Until a servo motor is installed, its bare shaft end needs protection from knocks, damp and dirt, by something that goes on and comes off by hand. From the tip, the shaft is 14 mm in diameter for 26 mm, up to a 15 mm shoulder, and carries a key 5 mm wide from 3 to 23 mm whose top stands 9 mm from the axis; round the shoulder lies a 50 mm pilot whose face is 27 mm from the tip. It must stay on through transport and leave no mark on the ground shaft, and 20,000 are used a year.

A soft part can grip a ground shaft without marking it, so the cap is moulded in TPE. It is a round cup with a ridge over the key, so it fits with the key in place.

The inside is 25.6 mm deep and stops 0.4 mm short of the shoulder. Mould draft decides how it grips: at 0.6 degrees the bore narrows from 14.3 mm at the mouth to 13.8 mm at the closed end. The cap therefore starts loosely and tightens only over the last 10 mm or so, which a hand can manage.

The wall is about 1.1 mm and the top 0.9 mm. The ridge leaves the key 0.5 mm above at the mouth, and still 0.2 mm at the closed end.

The part in CadQuery (millimetres):

```python
"""Shaft cap. Stands on its mouth; it grips the shaft toward its closed end."""

from math import radians, tan
import cadquery as cq

SHAFT_D = 14
KEY_W = 5
KEYWAY_DEPTH = 3
CAP_D, CAP_L, CAP_TOP, CAP_GRIP, CAP_DRAFT = 16.6, 26.5, 0.9, 0.2, 0.6
CAP_RIDGE, CAP_RIDGE_W = 10.8, 7.6


def slope(depth, angle):
    """What a drafted wall adds to a diameter."""
    return 2 * depth * tan(radians(angle))


def keyed_post(d, ridge, width, length):
    """A drafted round with a ridge for the key."""
    section = (
        cq.Sketch()
        .circle(d / 2)
        .push([(ridge / 2, 0)])
        .rect(ridge, width)
        .reset()
        .clean()
        .vertices(">X")
        .fillet((width - KEY_W + 0.4) / 2)
        .reset()
        .vertices("<X")
        .fillet(0.6)
        .reset()
    )
    return cq.Workplane("XY").placeSketch(section).extrude(length, taper=CAP_DRAFT)


depth = CAP_L - CAP_TOP
cap = keyed_post(CAP_D, CAP_RIDGE, CAP_RIDGE_W, CAP_L).faces(">Z").edges().fillet(0.8)
bore = keyed_post(
    SHAFT_D + slope(depth, CAP_DRAFT) - CAP_GRIP,
    SHAFT_D / 2 - KEYWAY_DEPTH + KEY_W + 0.5,
    KEY_W + 0.6,
    depth,
)

result = cap.cut(bore)
```
